- Sole of a walking robot with no ankle joint. The robot balances on one foot while the other swings.
- Datum: under the middle of the shin, on the sole's lower face. x points outward, y back, z up.
- Shin: 13 (x) by 38 mm (y), standing on the foot's upper face, with its four screw places at x = 0, y = ±4.5 and ±13.5.
- Four glued pads, 12 mm square and 3 mm thick, go under the corners.
- The robot's middle plane is at x = -20.7, with the other foot beyond it.
- The carrying case allows x up to 104 and y up to ±100.
- Weight: 0.87 kg, coming down about 1 mm outboard of the shin's middle; 17 N in a footfall.
- Smooth indoor floor; 20 a year.

Balance decides this shape. The foot must support the weight line on all sides without reaching the other foot. Its inner edge is flush with the shin, at x = -6.5, which leaves about 7 mm inside the weight line and 28.4 mm between the feet. All the remaining width lies outboard, where an overshoot of the lean would carry the weight.

Planed pine of 6 x 89 mm gives that width as bought. It is crosscut to 160 mm, so there are 80 mm ahead and behind, and the grain runs fore and aft, along the longer span. With 17 N midway between inner pads 148 mm apart, and only the inner half of the board working, bending stays under 3 MPa, which is slight for pine.

Four holes of 2.4 mm are countersunk from below, so the screw heads lie flush above the floor. The corners stay square for the pads.

The model, in build123d:

```python
"""Foot. Origin under the middle of the shin, which stands flush with the inner edge."""

from build123d import *

THIN = 6
THICK = 13
FOOT_W = 89
PLATE_T = 7.5  # only the default depth in sunk(); the foot's holes are THIN deep
SUNK_D = 4.4
CLEAR_D = 2.4
FOOT_L = 160
SOLE_PITCH = 9  # the four screws under each shin


def sunk(mouths, along, depth=PLATE_T):
    return [(at, along, CLEAR_D, depth, SUNK_D) for at in mouths]


def drill(holes):
    for at, along, d, depth, countersink in holes:
        with Locations(Plane(at, z_dir=-Vector(along))):
            if countersink:
                CounterSinkHole(d / 2, countersink / 2, depth, counter_sink_angle=90)
            else:
                Hole(d / 2, depth)


SOLE_SCREWS = [(k - 1.5) * SOLE_PITCH for k in range(4)]
FOOT_HOLES = sunk([(0, y, 0) for y in SOLE_SCREWS], (0, 0, 1), THIN)

with BuildPart() as foot:
    with BuildSketch():
        with Locations(((FOOT_W - THICK) / 2, 0)):
            Rectangle(FOOT_W, FOOT_L)
    extrude(amount=THIN)
    drill(FOOT_HOLES)

result = foot.part
```
